- Turns the side brush of a robot vacuum at 100 rpm, with about 12 mN m.
- Datum: the ceiling of the brush's bay, heights measured upward.
- Runs in a fixed ABS tower. Its bore is 10.25 mm at the foot and narrows to 9.6 mm at 32.9, then is 7.8 mm up to the top at 35.9.
- A belt pulley, 5.4 mm thick with its belt at 38.8, must be keyed on above the tower and removable. Its bore follows this part.
- The brush comes from below. Its hub seats at -5.5, and its 5 mm square stem reaches up to 3.5. Two opposite sprung hooks on the stem, 2.6 mm wide and 6 mm across, catch on edges at 1.1.
- The user pulls the brush off by hand and pushes it back without looking.
- Hair and dust at the lower end. 100,000 a year.

The user won't line up the brush, so a 5.2 mm square socket takes the stem in any of four positions, and each of its faces has a 3 mm wide window for a hook.

The tower's bore tapers, so the spindle bears only at its ends: 10 mm across at the foot and 7.6 mm at the top, with a slimmer length between. The bearings' middles lie about 32 mm apart, which keeps the belt's pull from tilting the brush much. A 14 mm collar under the ceiling stops the spindle rising. The pulley rests on a shoulder 0.2 mm above the tower and stops it dropping.

On top, a 5.2 mm square carries the torque to the pulley, and a cored hole takes a thread-forming screw. The middle is hollow, which leaves walls of about 2 mm.

Acetal runs dry in the ABS tower. The mould parts at the collar and has a slide for each window.

The part in CadQuery (millimetres):

```python
"""Brush spindle. z is the height above the floor; the ceiling of the brush's bay, from which the brief measures, lies at z = 18.5."""

from math import radians, tan
import cadquery as cq

DRAFT, FINE = 1, 0.6  # degrees: walls; ribs, bosses and bores
FLOAT = 0.2
SCREW_L = 8
PILOT_D = 2.1
PILOT_LAND = 6.2
CLEAR_D = 2.9
BRUSH_BAY_Z = 18.5
STEM_W = 5
STEM_TOP = 22
SPINDLE_Z = 13
HOOK_W = 2.6
HOOK_Z = 19.6
JOURNAL_D, TOP_JOURNAL_D, SQUARE_W, SPINDLE_TOP = 10, 7.6, 5.2, 57.2
BELT_Z = 57.3
PULLEY_W = 5.4
PULLEY_Z = BELT_Z - PULLEY_W / 2
TOWER_TOP = PULLEY_Z - FLOAT
JOURNAL_Z = TOWER_TOP - 3
SPINDLE_WEB = SPINDLE_TOP - SCREW_L - 2
SPINDLE_COLLAR = (BRUSH_BAY_Z - FLOAT - 1.6, BRUSH_BAY_Z - FLOAT)


def level(z):
    return cq.Workplane("XY", origin=(0, 0, z))


def turned(profile):
    return cq.Workplane("XZ").polyline(profile).close().revolve(360, (0, 0, 0), (0, 1, 0))


def rounded_square(w, r):
    return cq.Sketch().rect(w, w).vertices().fillet(r)


def pilot_pin(z0, z1):
    """Cored hole for a thread-forming screw: a lead-in at z0, a straight land for the thread, and draft beyond it."""
    way, beyond, r = (1 if z1 > z0 else -1), abs(z1 - z0) - PILOT_LAND, PILOT_D / 2
    profile = [(0, z0), (CLEAR_D / 2, z0), (r, z0 + 0.4 * way), (r, z0 + PILOT_LAND * way), (r - beyond * tan(radians(DRAFT)), z1), (0, z1)]
    return turned(profile)


def hook_windows(reach=JOURNAL_D):
    """Windows in the spindle for the hooks of the brush's stem. Each of the four faces has one, so the brush latches whichever way it goes in."""
    return (
        level(HOOK_Z)
        .polarArray(1.6 + reach / 2, 0, 360, 4)
        .rect(reach, HOOK_W + 0.4)
        .extrude(STEM_TOP + FLOAT - HOOK_Z)
    )


(under, over), shoulder, low, high = SPINDLE_COLLAR, TOWER_TOP + FLOAT, JOURNAL_D / 2, TOP_JOURNAL_D / 2
profile = [(0, SPINDLE_Z), (low, SPINDLE_Z), (low + 0.1, under), (low + 2, under), (low + 2, over), (low, over), (low - 0.05, STEM_TOP + 1),
           (low - 0.8, STEM_TOP + 3), (high, JOURNAL_Z), (high - 0.04, shoulder), (0, shoulder)]

square = level(shoulder).placeSketch(rounded_square(SQUARE_W, 0.8)).extrude(SPINDLE_TOP - shoulder)
socket = level(SPINDLE_Z).placeSketch(rounded_square(STEM_W + 0.2, 0.8)).extrude(STEM_TOP + 0.5 - SPINDLE_Z, taper=FINE)
bore = level(STEM_TOP).circle(4.4 / 2).extrude(SPINDLE_WEB - STEM_TOP, taper=FINE)

result = (
    turned(profile)
    .union(square)
    .cut(socket)
    .cut(hook_windows())
    .cut(bore)
    .cut(pilot_pin(SPINDLE_TOP, SPINDLE_WEB))
)
```
